- Links an air cylinder's rod to the pin of a toggle that shuts a gripper's jaw. Two to a robot, 240 a year.
- Datum: the rod's axis.
- Rod end: thread M12 × 1.25, 24 mm long, with a 6 mm lock nut on it.
- Pin: 16 mm, hardened, square to the rod. Two links sit on it, one to each side, with 25.4 mm between them.
- Rollers on the pin's ends take all force across the rod. The part sees only the force along it: 754 N pushing, 633 N pulling.
- Room: a crank's hub passes 15 mm below the rod's axis. With the jaw open, the crank's arm slopes up from the hub toward the cylinder, and 28 mm from the pin it lies 12.2 mm below the axis.
- The stroke is 50 mm, every few seconds. Dusty air.

With the cross forces gone into the rollers, this is a short block in push and pull. I saw it from 25 mm square bright C45 bar, since 25 × 22 mm is no stock size, mill its height down to 22 mm, then ream and tap it. The two sides toward the links need no milling.

It is 25 mm wide, which leaves 0.2 mm to each link and keeps the pair centred. At 22 mm high it clears the crank's hub by 4 mm, but the crank's arm by only 1.2 mm when the jaw is open, so it can't grow higher.

The pin's hole lies 28 mm from the rod end. The lock nut takes 6 mm of the thread, so 18 mm screw in, and the rod stops 2 mm short of the pin. The tapped hole runs on into the pin's hole, which saves a blind thread.

Beside the pin 3 mm of steel remain above and below: 633 N / (2 × 3 × 25) = 4 MPa. Beyond the pin's centre the block runs on for 14 mm, 6 mm of it solid.

The part in build123d (millimetres):

```python
"""Crosshead."""

from build123d import *

CRANK_T = 25
PIN_D = 16
CROSSHEAD_H = 22
CROSSHEAD_L = 28
CROSSHEAD_NOSE = 14
HANG = (Align.CENTER, Align.CENTER, Align.MAX)


def holes(spots, d):
    """Through holes along z."""
    with Locations(*spots):
        Hole(d / 2)


def bores(spots, d, depth, face):
    """Flat-bottomed bores from a face."""
    with Locations(face), Locations(*spots):
        Cylinder(d / 2, depth, align=HANG, mode=Mode.SUBTRACT)


def facing(at, way):
    """A face at a point that looks along way."""
    return Plane(at, z_dir=way).location


with BuildPart() as head:
    Box(CROSSHEAD_L + CROSSHEAD_NOSE, CROSSHEAD_H, CRANK_T, align=(Align.MIN, Align.CENTER, Align.CENTER))
    holes([(CROSSHEAD_L, 0)], PIN_D)
    bores([(0, 0)], 12, CROSSHEAD_L, facing((0, 0, 0), (-1, 0, 0)))  # M12 x 1.25

result = head.part
```
